- Needed: 20,000 a year, one in each servo motor.
- Purpose: keeps the stator's leads away from the turning shaft and brake armature. The leads are tied to its outside.
- Datum: rear face of the winding's ring board, and the shaft axis.
- Three pegs, 1.6 mm thick, stand 2.4 mm out of the board at radius 27.3 mm and 0, 160 and 200°.
- Soldered wire ends stand 1 mm out of the board at radius 25.6 mm. Leads up to 1.6 mm thick leave the board at the same radius.
- The winding's temperature sensor, 3 mm thick, stands 2.4 mm out of the board at radius 26 mm, 20° from a peg.
- The armature, 45 mm across, turns from 19.2 to 22.2 mm behind the board. The fixed brake body, 48 mm across, begins at 22.4 mm.
- The surrounding housing is 59.2 mm across for the first 4.4 mm behind the board, and about 55 mm across at the brake end.
- It is dipped and baked with the class H winding.

Leads need a smooth wall between them and the armature, so the part is a plain sleeve on three feet, moulded in PPS-GF40 to survive the varnish oven.

- The sleeve is 49.6 mm outside with a 1.1 mm wall. At its far end the bore has narrowed to about 47 mm, which leaves 1 mm round the armature.
- It ends 21 mm from the board. That covers most of the armature and stays 1.4 mm clear of the brake body.
- The feet lift the sleeve 2.5 mm, above the soldered wire ends and 0.1 mm clear of the temperature sensor, which reaches 0.3 mm under the sleeve's wall.
- Each foot has a 1.8 mm hole for its peg. The uneven angles fix the position, and varnish bonds the joint.
- The sleeve leans in by 0.6° and the feet by 1°, so that it leaves the mould. The parting line lies at the sleeve's lower edge.

The part in CadQuery (millimetres):

```python
"""Lead guard. A sleeve between the leads and all that turns. It stands on the ring board, on three feet over the pegs; z = 0 is the board."""

import math
import cadquery as cq

DRAFT = 0.6                     # of the sleeve, in degrees
PIN_R = 27.3
PEG_HOLE = 1.8
PEGS = (0, 160, 200)            # uneven, so that the guard fits one way
GUARD_D, GUARD_WALL, GUARD_L, GUARD_LIFT, FOOT_W = 49.6, 1.1, 21, 2.5, 3.6


def tan(degrees):
    return math.tan(math.radians(degrees))


r, bore, lean = GUARD_D / 2, GUARD_D / 2 - GUARD_WALL, (GUARD_L - GUARD_LIFT) * tan(DRAFT)


def half_foot(height):
    """The foot on +x, drafted from the sleeve's lower edge up or down."""
    inner_r, half_w = bore + 0.2, FOOT_W / 2
    inner_x = math.sqrt(inner_r**2 - half_w**2)
    return (
        cq.Workplane("XY", origin=(0, 0, GUARD_LIFT))
        .moveTo(inner_x, -half_w)
        .lineTo(PIN_R, -half_w)
        .threePointArc((PIN_R + half_w, 0), (PIN_R, half_w))
        .lineTo(inner_x, half_w)
        .threePointArc((inner_r, 0), (inner_x, -half_w))
        .close()
        .extrude(height, taper=1)
    )


peg_hole = (
    cq.Workplane("XY")
    .center(PIN_R, 0)
    .circle(PEG_HOLE / 2)
    .extrude(GUARD_LIFT + GUARD_WALL, taper=1)
)
foot = half_foot(-GUARD_LIFT).union(half_foot(GUARD_WALL)).cut(peg_hole)

guard = (
    cq.Workplane("XZ")
    .polyline([(bore, GUARD_LIFT), (r, GUARD_LIFT), (r - lean, GUARD_L), (bore - lean, GUARD_L)])
    .close()
    .revolve(360, (0, 0, 0), (0, 1, 0))
)
for angle in PEGS:
    guard = guard.union(foot.rotate((0, 0, 0), (0, 0, 1), angle))

result = guard
```
